- Covers the left edge of the plate at the back of a wafer lift's frame.
- That edge is flat, 12 mm wide and 88 mm high. Datum: its lower end, on the centre line.
- Two M4 button-head screws enter it at 29 and 82 mm. Their heads are 7.6 mm across and their threads take 8 mm of screw.
- The strip must not stand out past the edge's sides or top.
- No working load; cleanroom air and handling.
- 400 a year.

With no load to carry, flat sheet is enough: 5052, 2 mm thick, cut on the laser with no bends. The strip is 11 mm wide, which leaves 0.5 mm of the plate's edge showing on each side, so a small error in placing it does not make it overhang. It is 77 mm long and ends level with the plate's top.

The two screw holes are upright slots, 4.5 mm wide and 9 mm between end centres, and the screws sit at their upper ends. Each 7.6 mm head bears on 1.55 mm of sheet on both sides of its slot, and 3.25 mm of metal remains beside the slot. The corners are rounded to 1 mm for handling.

The part in FreeCAD (millimetres):

```python
"""Edge strip."""

import FreeCAD as App
import Part
from FreeCAD import Vector

CLEAR = {2: 2.4, 2.5: 2.9, 3: 3.4, 4: 4.5, 5: 5.5, 6: 6.6}
THICK = 2
REAR_H = 88
STRIP_W, STRIP_H, STRIP_SLOT, STRIP_SCREW_Z = 11, 77, 9, (29, 82)


def slot(y0, y1, r):
    wire = Part.Wire([
        Part.LineSegment(Vector(r, y0, 0), Vector(r, y1, 0)).toShape(),
        Part.Arc(Vector(r, y1, 0), Vector(0, y1 + r, 0), Vector(-r, y1, 0)).toShape(),
        Part.LineSegment(Vector(-r, y1, 0), Vector(-r, y0, 0)).toShape(),
        Part.Arc(Vector(-r, y0, 0), Vector(0, y0 - r, 0), Vector(r, y0, 0)).toShape(),
    ])
    return Part.Face(wire).extrude(Vector(0, 0, THICK))


strip = Part.makeBox(STRIP_W, STRIP_H, THICK, Vector(-STRIP_W / 2, REAR_H - STRIP_H, 0))
corners = [e for e in strip.Edges if e.BoundBox.ZLength > THICK / 2]
strip = strip.makeFillet(1, corners)
for z in STRIP_SCREW_Z:
    strip = strip.cut(slot(z - STRIP_SLOT, z, CLEAR[4] / 2))

result = strip
Part.show(result)
```
